Please design the block that carries the two fixed wheels of a rail-mounted welding carriage. Measure y along the rail from the drive shaft's axis, z up from the rail's top, and x from the line through the wheel studs' shanks.

- Chassis plate: underside at z = 41, with M5 screws coming down at y = ±14 and 4 mm dowels, 6 mm long below the plate, at x = ±5.5, y = 0.
- Wheels: 8 mm stud shanks at y = ±46.5. The studs are eccentric: the wheel's axis stands 0.5 mm off the shank's, and turning the stud sets the preload. The top bearing's inner ring, 12.9 mm outside, ends at z = -4.65. Each stud's M8 nut is tightened from above to 12 N m.
- Drive shaft: across the rail at z = 21.1, ending on the inner side in a 19 × 6 mm bearing loaded with up to 570 N.
- Two 8 mm guide rods, tapped M4 in their ends, arrive from the inner side at y = ±24, z = 31.

A wheel sees up to 150 N in any direction. 300 a year.

Everything hangs on one piece so that wheels, rods and drive bearing keep their places to each other. It is milled from C45. A nut at 12 N m pulls about 12 / (0.2 × 0.008) = 7.5 kN, which is 163 MPa on the bearing ring's 46 mm² face. Steel takes that without bedding in.

A bar 19 mm wide and 13 mm thick reaches out to both studs. A 14 mm boss under each end touches only the inner ring, so the wheel turns free. It covers the ring's face however the stud is turned, which takes 12.9 + 2 × 0.5 = 13.9 mm. Above the bar the body is 76 mm long. Round scallops of 12.5 mm radius in its ends make room for the nut, its washer and a socket.

The bearing's seat is 6.15 mm deep, which leaves the shaft end play. A 15 mm relief behind it clears the inner ring. The rods sit 3 mm deep in their own seats, and countersunk M4 screws from the outer side draw them in.

The model, in CadQuery:

```python
"""Fixed block."""

import math
import cadquery as cq

PITCH = {3: 0.5, 4: 0.7, 5: 0.8, 6: 1, 8: 1.25, 10: 1.5}
CLEAR = {3: 3.4, 4: 4.5, 5: 5.5, 6: 6.6, 8: 9, 10: 11}
BEARING = {608: (8, 22, 12.5), 698: (8, 19, 11.5), 6800: (10, 19, 12.9), 6901: (12, 24, 15.8)}  # bore, outside, inner ring
WIDTH = {608: 7, 698: 6, 6800: 5, 6901: 6}
TIGHT, EASY = 0.01, 0.02  # press and slip fits
END_FLOAT = 0.15
DOWEL_D, DOWEL_L = 4, 12
RAIL_H = 29.3
RACK_MODULE = 1.75
RACK_SIDE = 10
RACK_SUNK = 2
WHEEL_H = 20
WHEEL_Y = 46.5
WHEEL_Z = -(RAIL_H + WHEEL_H) / 2
EAR_W, EAR_Z, EAR_TOP, SCALLOP_R = 19, -3, 10, 12.5
EAR_BOSS_D = 14
BLOCK_L = 76
CHASSIS_Z = 41
BLOCK_SCREW_Y, BLOCK_DOWEL_X = 14, 5.5
ROD_D, ROD_Y, ROD_Z, ROD_SUNK = 8, 24, 31, 3
PINION_TEETH = 17
PINION_Z = RACK_SIDE - RACK_SUNK - RACK_MODULE + RACK_MODULE * PINION_TEETH / 2


def tan(degrees):
    return math.tan(math.radians(degrees))


def turned(*profile):
    """A body of revolution about z through (diameter, z) corners."""
    section = cq.Workplane("XZ").polyline([(d / 2, z) for d, z in profile]).close()
    return section.revolve(360, (0, 0, 0), (0, 1, 0)).val()


def bore(d, depth, lead):
    """A flat-bottomed hole below the origin, with a lead-in."""
    return turned((0, 0), (d + 2 * lead, 0), (d, -lead), (d, -depth), (0, -depth))


def drilled(d, depth, drill, drill_depth, point=140):
    """A blind hole of diameter d, drilled deeper with a smaller drill."""
    tip = drill_depth + drill / 2 / tan(point / 2)
    return turned((0, 0), (d, 0), (d, -depth), (drill, -depth), (drill, -drill_depth), (0, -tip))


def tapped(m, depth, pitches=3):
    """A blind thread, drilled some pitches deeper."""
    return drilled(m, depth, round(m - PITCH[m], 1), depth + pitches * PITCH[m])


def dowel_hole(d, depth):
    """A blind reamed hole, drilled 1 deeper."""
    return drilled(d, depth, round(d - 0.2, 1), depth + 1)


def cut_at(body, plane, points, tool):
    """Cuts the tool from the body at points of the plane."""
    return body.copyWorkplane(plane).pushPoints(points).cutEach(lambda loc: tool.moved(loc), True)


wheels = [(0, -WHEEL_Y), (0, WHEEL_Y)]
top = cq.Workplane("XY", origin=(0, 0, CHASSIS_Z))
left = cq.Workplane("ZY", origin=(-EAR_W / 2, 0, 0))
right = cq.Workplane("YZ", origin=(EAR_W / 2, 0, 0))

scallops = (
    cq.Workplane("XY", origin=(0, 0, EAR_TOP))
    .pushPoints(wheels)
    .circle(SCALLOP_R)
    .extrude(CHASSIS_Z - EAR_TOP)
)
fixed = (
    cq.Workplane("XY", origin=(0, 0, EAR_TOP))
    .rect(EAR_W, BLOCK_L)
    .extrude(CHASSIS_Z - EAR_TOP)
    .cut(scallops)
)

# The bar that carries two wheel studs, with a boss under each end.
bar = (
    cq.Workplane("XY", origin=(0, 0, EAR_Z))
    .slot2D(2 * WHEEL_Y + EAR_W, EAR_W, 90)
    .extrude(EAR_TOP - EAR_Z)
)
bosses = (
    cq.Workplane("XY", origin=(0, 0, WHEEL_Z + WHEEL_H))
    .pushPoints(wheels)
    .circle(EAR_BOSS_D / 2)
    .extrude(EAR_Z - WHEEL_Z - WHEEL_H)
)
fixed = (
    fixed.union(bar)
    .union(bosses)
    .copyWorkplane(cq.Workplane("XY", origin=(0, 0, EAR_TOP)))
    .pushPoints(wheels)
    .hole(8)
)

fixed = cut_at(fixed, top, [(0, -BLOCK_SCREW_Y), (0, BLOCK_SCREW_Y)], tapped(5, 11))
fixed = cut_at(
    fixed, top, [(-BLOCK_DOWEL_X, 0), (BLOCK_DOWEL_X, 0)], dowel_hole(DOWEL_D + EASY, DOWEL_L / 2 + 1)
)
fixed = cut_at(fixed, left, [(ROD_Z, -ROD_Y), (ROD_Z, ROD_Y)], bore(ROD_D, ROD_SUNK, 0.3))

# For ISO 10642 heads
fixed = (
    fixed.copyWorkplane(right)
    .pushPoints([(-ROD_Y, ROD_Z), (ROD_Y, ROD_Z)])
    .cskHole(CLEAR[4], 2.24 * 4, 90)
)

# the drive shaft's bearing, on the inner side
seat = bore(BEARING[698][1] + TIGHT, WIDTH[698] + END_FLOAT, 0.3)
fixed = cut_at(fixed, left, [(PINION_Z, 0)], seat)
relief = turned((0, 0), (15, 0), (15, -WIDTH[698] - 1), (0, -WIDTH[698] - 1))
fixed = cut_at(fixed, left, [(PINION_Z, 0)], relief)

result = fixed
```
